- Shows the reading on a miniature round dial.
- Datum: the dial's front face and the shaft's axis.
- Hub: a 2.5 mm spigot under a 4.1 mm flange. The flange lies on the pointer's front, and the spigot is spread to 2.9 mm behind it.
- The pointer's rear face runs 0.8 mm above the dial. Two screw heads there are 0.5 mm high.
- The window is 1.92 mm above the dial; the hub's flange takes 0.5 mm of that.
- Scale: short marks begin at radius 8.15 mm, 9° apart. An arc runs from 8.8 to 9.3 mm.
- Turns about 265°, on a panel with the dial upright. The lightest return torque is 0.007 N·mm.
- Must stand out against a white dial.

The return torque is so small that weight counts. I laser-cut the pointer from 0.3 mm 5052 aluminium and paint it dark grey.

The needle reaches 8.5 mm, so it overlaps the short marks by 0.35 mm and stops short of the arc. It narrows from 1.25 to 0.7 mm, about half the spacing of the marks at that radius.

A round eye of 2.65 mm radius shows as a dark ring about the hub's flange and leaves 1.4 mm of metal round the 2.5 mm hole for staking.

Opposite the needle, a tail widens to 3.5 mm at 4 mm radius. It cancels about half the needle's weight moment. What remains is about 0.0001 N·mm, under 2% of the lightest return torque, so I leave the tail short.

CAD program (OpenSCAD, mm):

```openscad
// Pointer. z = 0 is its rear face, 0.8 mm above the dial's front face; z runs along the shaft's axis toward the window.

$fn = 96;

POINTER_T = 0.3;
EYE_R = 2.65;
NEEDLE_R = 8.5;
NEEDLE_W = 1.25;
TIP_W = 0.7;
TAIL_R = 4;
TAIL_W = 3.5;
TAIL_ROOT_W = 2.4;
HUB_SEAT_D = 2.5;

eps = 0.01;
tip = NEEDLE_R - TIP_W / 2;
tail_angle = asin(TAIL_W / 2 / TAIL_R);
tail_steps = 24;

module needle() {
    polygon([
        [0, -NEEDLE_W / 2],
        [tip, -TIP_W / 2],
        [tip, TIP_W / 2],
        [0, NEEDLE_W / 2]
    ]);
    translate([tip, 0]) circle(d = TIP_W);
}

module tail() {
    polygon(concat(
        [[0, -TAIL_ROOT_W / 2], [0, TAIL_ROOT_W / 2]],
        [for (i = [0 : tail_steps])
            let (a = 180 - tail_angle + 2 * tail_angle * i / tail_steps)
            TAIL_R * [cos(a), sin(a)]]
    ));
}

difference() {
    linear_extrude(POINTER_T)
        union() {
            needle();
            tail();
            circle(EYE_R);
        }
    translate([0, 0, -eps])
        cylinder(d = HUB_SEAT_D, h = POINTER_T + 2 * eps);
}
```
